- Earthed guard round the live cathode of a sputter coater: only the gold may glow.
- Datum: underside of the lid; depths downward in mm, all on one axis.
- It is carried by a collar with external thread M62 × 1, from 0 to 6 deep.
- Inside it hangs a steel target ring at up to -1.6 kV: 58.5 across, from 14.6 to 23.1 deep, with a 52 opening in its lower face.
- The gap to this ring must be 1.5 to 3 everywhere, or a discharge strikes behind the guard.
- The ring's steel must be hidden from the plasma below.
- The specimen stage comes up to 52 deep.
- Argon at 0.02 to 0.2 mbar, no baking. It comes off by hand whenever the gold is changed.
- Make 200 a year.

Gap and mouth fix this part. The bore is 62.2 mm, which leaves (62.2 - 58.5)/2 = 1.85 mm beside the ring. The shield is 26.5 mm long with a 1.5 mm lip, so the lip's inner face lies 25 mm below the lid and 1.9 mm from the ring. Both gaps sit inside the allowed band.

The mouth is 49 mm against the ring's 52, and so covers the steel edge. It ends 25.5 mm above the highest stage.

The top 6 mm carries the M62 × 1 thread for the collar, and the rim comes to rest on the lid. That sets the front gap without adjustment.

I turn it from brass, which runs well on a steel thread that is undone by hand. The wall is only 1.4 mm, so it is bored and threaded while still on the hollow bar, before parting off.

CAD program (build123d, mm):

```python
"""Shield. z = 0 is the lip's outer face, 26.5 deep in the brief's terms; z runs up to the lid at 26.5."""

from build123d import *

SHIELD_D, SHIELD_H, SHIELD_MOUTH, SHIELD_LIP = 65, 26.5, 49, 1.5
COLLAR_THREAD = 62
COLLAR_T = 6
EDGE = 0.5
CUT = Mode.SUBTRACT


def drum(d, z0, z1, mode=Mode.ADD):
    with Locations((0, 0, (z0 + z1) / 2)):
        Cylinder(d / 2, abs(z1 - z0), mode=mode)


def bore(d, z0, z1):
    drum(d, z0, z1, CUT)


def rims(builder, d, *heights):
    """The round edges of that diameter at those heights."""
    return builder.edges().filter_by(GeomType.CIRCLE).filter_by(lambda e: abs(2 * e.radius - d) < 0.01 and any(abs(e.arc_center.Z - z) < 0.01 for z in heights))


with BuildPart() as shield:
    drum(SHIELD_D, 0, SHIELD_H)
    chamfer(rims(shield, SHIELD_D, 0), EDGE)
    bore(SHIELD_MOUTH, 0, SHIELD_LIP)
    bore(COLLAR_THREAD + 0.2, SHIELD_LIP, SHIELD_H - COLLAR_T)  # dark space round the target ring
    bore(COLLAR_THREAD, SHIELD_H - COLLAR_T, SHIELD_H)

result = shield.part
```
